A network card's circuit board, 145 long and 1.57 thick, has to stay flat while its last parts are soldered in and survive a 30 g shock in shipping, which puts about 30 N across it; this part stiffens it along one edge. Its line runs along the board, with x from the board's end, y across from the line and z up from the board. Plated holes of 1.7 wait at x 10.7 and 140.5 (y +0.2) and at x 54.4 and 102.0 (y -0.2). The board's edge is at y -4.65, other parts begin at y +3.1 (+2.8 above z 2), and nothing may stand higher than 14.47. It must stay upright by itself until the solder sets. The yearly need is 200,000.

Height gives the most stiffness for the least metal, so the part is a rail on edge: 0.8 mm DC01 steel, 137.9 long and 12.1 high. The wall is 6.4 deep between its legs and the top fold. Taken alone over a 130 mm span, it sees 30 x 130 / 8 = 490 N·mm, or 89 MPa. The top edge is folded over by 150°, which adds section and leaves a round edge to push on.

Four legs each have a flat foot, 4.2 wide, and a pin of 1.2 x 0.8. Between them the wall stays 4.5 off the board and leaves that area free for parts.

The feet point one way and the fold overhangs the other, so the loose rail would tip away from its feet. The pins stand in one line while the holes are staggered by 0.2. That just uses up each pin's sideways play, and the outer and inner pins bear on opposite sides and hold the rail up.

It is stamped in a progressive die, then plated with nickel and tin for soldering.

The model, in CadQuery:

```python
"""Stiffener."""

import math
import cadquery as cq

RAIL_X = (3.2, 141.1)
RAIL_H = 12.1
RAIL_T, RAIL_R = 0.8, 0.4
FOLD_ANGLE, FOLD_L = 150, 3.4
FEET_X, RAIL_FOOT_W, RAIL_FOOT_L = (7.1, 50.8, 98.4, 136.9), 4.2, 2.9
RAIL_GAP = 4.5
RAIL_PIN_X = 3.6
RAIL_PIN_W = 1.2
RAIL_PIN_L = 3

FOLD_Z, ANKLE_Z = RAIL_H - RAIL_T - RAIL_R, RAIL_T + RAIL_R


def flange(middle, width, z, start, angle, length, radius):
    """A bend that leaves the rail at height z, and its panel with rounded corners."""
    inner, outer = RAIL_R, RAIL_R + RAIL_T
    centre_y = -(RAIL_T / 2 + RAIL_R) * math.cos(math.radians(start))
    end = start + angle

    def point(r, degrees, along=0):
        a = math.radians(degrees)
        return (centre_y + r * math.cos(a) - along * math.sin(a), z + r * math.sin(a) + along * math.cos(a))

    tip = (middle, *point((inner + outer) / 2, end, length))
    return (
        cq.Workplane("YZ", origin=(middle, 0, 0))
        .moveTo(*point(outer, start))
        .threePointArc(point(outer, start + angle / 2), point(outer, end))
        .lineTo(*point(outer, end, length))
        .lineTo(*point(inner, end, length))
        .lineTo(*point(inner, end))
        .threePointArc(point(inner, start + angle / 2), point(inner, start))
        .close()
        .extrude(width / 2, both=True)
        .faces(cq.selectors.NearestToPointSelector(tip))
        .edges("not |X")
        .fillet(radius)
    )


def rail_corners():
    corners = [(RAIL_X[1], FOLD_Z), (RAIL_X[0], FOLD_Z), (RAIL_X[0], RAIL_GAP)]
    for x in FEET_X:
        a, b = x - RAIL_FOOT_W / 2, x + RAIL_FOOT_W / 2
        c, d = x + RAIL_PIN_X - RAIL_PIN_W / 2, x + RAIL_PIN_X + RAIL_PIN_W / 2
        corners += [(a, RAIL_GAP), (a, ANKLE_Z), (b, ANKLE_Z), (b, ANKLE_Z + 1), (c, ANKLE_Z + 1),
                    (c, -RAIL_PIN_L), (d, -RAIL_PIN_L), (d, RAIL_GAP)]
    return corners[:-1]  # the last pin is flush with the end


def at_height(*heights):
    return lambda edge: any(abs(edge.Center().z - z) < 1e-4 for z in heights)


rail = (
    cq.Workplane("XZ")
    .polyline(rail_corners())
    .close()
    .extrude(RAIL_T / 2, both=True)
    .edges("|Y")
    .filter(at_height(RAIL_GAP, -RAIL_PIN_L))
    .fillet(0.5)
    .edges("|Y")
    .filter(at_height(ANKLE_Z + 1))
    .fillet(0.4)
)

rail = rail.union(flange(sum(RAIL_X) / 2, RAIL_X[1] - RAIL_X[0], FOLD_Z, 0, FOLD_ANGLE, FOLD_L, 1))
for x in FEET_X:
    rail = rail.union(flange(x, RAIL_FOOT_W, ANKLE_Z, 180, 90, RAIL_FOOT_L - RAIL_T / 2 - RAIL_R, 1.9))

result = rail
```
